This part closes the hub of a two-bladed folding propeller from above, and holds the upper ends of the blade bolts.

Datum: the rotor's axis.

- It lies on a round boss, 40 mm across, with four holes for M4 screws on a 31 mm circle, at 45° to the line of the blades.
- The blade bolts are 38 mm to either side. Their plain 6 mm shanks are 16 mm long from the head. They first pass this part, then a 9.7 mm sleeve, then the lower hub, where at least 3 mm of plain shank should remain.
- Each blade pulls its bolt outward with 2.4 kN at full speed, and half of that comes here.
- Sleeve and boss are the same height.
- 600 are needed a year.

Boss and sleeves are level, so a flat plate will do, and a laser cuts it without tooling.

The bolts limit its thickness: 16 - 9.7 - 3 leaves 3.3 mm, and I take 3 mm. Half a blade's pull then presses on the hole with 1,200 / (6 x 3) = 67 MPa. Across the hole, an end 24 mm wide carries 1,200 / (18 x 3) = 22 MPa. 7075 bears both easily.

The outline is 42 mm round at the middle, to cover the boss, and runs straight to the 24 mm ends. A laser-cut hole is too rough for a bolt that must not shift, so the two pivot holes are reamed to 6.02 mm. The four screw holes are 4.5 mm clearance. There is also a 10 mm hole in the centre.

The model, in FreeCAD:

```python
"""Hub top."""

import math
import FreeCAD as App
import Part
from FreeCAD import Vector

CLEAR = {3: 3.4, 4: 4.5, 5: 5.5, 6: 6.6}
BLADE_PIVOT = 38
HUB_PCD = 31
HUB_PILOT = 10
HUB_D = 42
HUB_END_D = 24
HUB_TOP_T = 3
BLADE_BOLT_HOLE = 6.02


def polar(r, angle):
    return r * math.cos(math.radians(angle)), r * math.sin(math.radians(angle))


HUB_SCREWS = [polar(HUB_PCD / 2, 45 + 90 * k) for k in range(4)]
PIVOTS = [(0, BLADE_PIVOT), (0, -BLADE_PIVOT)]


def blade_hub_outline():
    """A round middle, with a straight taper to each blade's pivot."""
    lean = math.degrees(math.asin((HUB_D - HUB_END_D) / 2 / BLADE_PIVOT))
    (ax, ay), (bx, by) = polar(HUB_D / 2, lean), polar(HUB_END_D / 2, lean)
    by += BLADE_PIVOT
    tip = BLADE_PIVOT + HUB_END_D / 2
    edges = [
        Part.Arc(Vector(ax, -ay, 0), Vector(HUB_D / 2, 0, 0), Vector(ax, ay, 0)),
        Part.LineSegment(Vector(ax, ay, 0), Vector(bx, by, 0)),
        Part.Arc(Vector(bx, by, 0), Vector(0, tip, 0), Vector(-bx, by, 0)),
        Part.LineSegment(Vector(-bx, by, 0), Vector(-ax, ay, 0)),
        Part.Arc(Vector(-ax, ay, 0), Vector(-HUB_D / 2, 0, 0), Vector(-ax, -ay, 0)),
        Part.LineSegment(Vector(-ax, -ay, 0), Vector(-bx, -by, 0)),
        Part.Arc(Vector(-bx, -by, 0), Vector(0, -tip, 0), Vector(bx, -by, 0)),
        Part.LineSegment(Vector(bx, -by, 0), Vector(ax, -ay, 0)),
    ]
    return Part.Face(Part.Wire([e.toShape() for e in edges]))


def hole(d, x, y):
    return Part.makeCylinder(d / 2, HUB_TOP_T + 2, Vector(x, y, -1))


outline = blade_hub_outline()
part = outline.extrude(Vector(0, 0, HUB_TOP_T))

holes = [hole(BLADE_BOLT_HOLE, x, y) for x, y in PIVOTS]
holes += [hole(CLEAR[4], x, y) for x, y in HUB_SCREWS]
holes.append(hole(HUB_PILOT, 0, 0))

result = part.cut(holes)
Part.show(result)
```
